To measure the steering angle of a ground robot, a sensor outside a closed cap reads a disc magnet, 6 mm across and 3 mm thick, that turns with a steel pivot pin. Design the piece that carries the magnet. It stands in the pin's 14.1 mm hexagon socket: with the socket's floor as 0, the pin ends at 12 mm, the cap's inner ceiling is at 21 mm in a 20 mm wide well, and the sensor's face is at 23 mm. The pin's steel must not draw off the field. Movement is ±35° at 20°/s with hardly any load, in a sealed, greasy space. 100 are needed each year.

The magnet should be close to the sensor and far from the steel, so this is a plain post of non-magnetic metal, turned from 6061 bar.

Its diameter is 14 mm. It touches the hexagon's flats almost without play, which centres it, and adhesive in the six corners keeps it from turning. At 20 mm long it stops 1 mm below the ceiling.

A pocket 6.05 mm wide and 3 mm deep in the top takes the magnet flush. The magnet has 0.05 mm of play there, so it is glued in, or it could turn and falsify the angle. The magnet's face is then 3 mm from the sensor, and its back is 5 mm above the end of the steel pin. Chamfers of 0.5 mm help it into the socket.

The part in build123d (millimetres):

```python
"""Magnet holder. It stands in the pivot pin's socket, and keeps the encoder's magnet away from the steel."""

from build123d import *

PIN_SOCKET = (14, 12)
HOLDER_L = 20


def outline(points, plane=Plane.XY, radius=0):
    with BuildSketch(plane) as sketch:
        area = sum(a[0] * b[1] - a[1] * b[0] for a, b in zip(points, [*points[1:], points[0]]))
        Polygon(*(points if area > 0 else points[::-1]), align=None)
        if radius:
            fillet(sketch.vertices(), radius)
    return sketch.sketch


def half_section(*points):
    """The half section of a turned piece from (radius, z) corners; a third number chamfers that corner."""
    path = []
    for before, (r, z, *size), after in zip([points[-1], *points], points, [*points[1:], points[0]]):
        here = Vector(r, z)
        path += [tuple(here + (Vector(other[:2]) - here).normalized() * size[0])[:2] for other in (before, after)] if size else [(r, z)]
    return outline(path, Plane.XZ)


def post(d, z0, z1, at=(0, 0), mode=Mode.ADD):
    with Locations((*at, (z0 + z1) / 2)):
        Cylinder(d / 2, abs(z1 - z0), mode=mode)


r = PIN_SOCKET[0] / 2
with BuildPart() as part:
    revolve(half_section((0, 0), (r, 0, 0.5), (r, HOLDER_L, 0.5), (0, HOLDER_L)), Axis.Z)
    post(6.05, HOLDER_L - 3, HOLDER_L, mode=Mode.SUBTRACT)

result = part.part
```
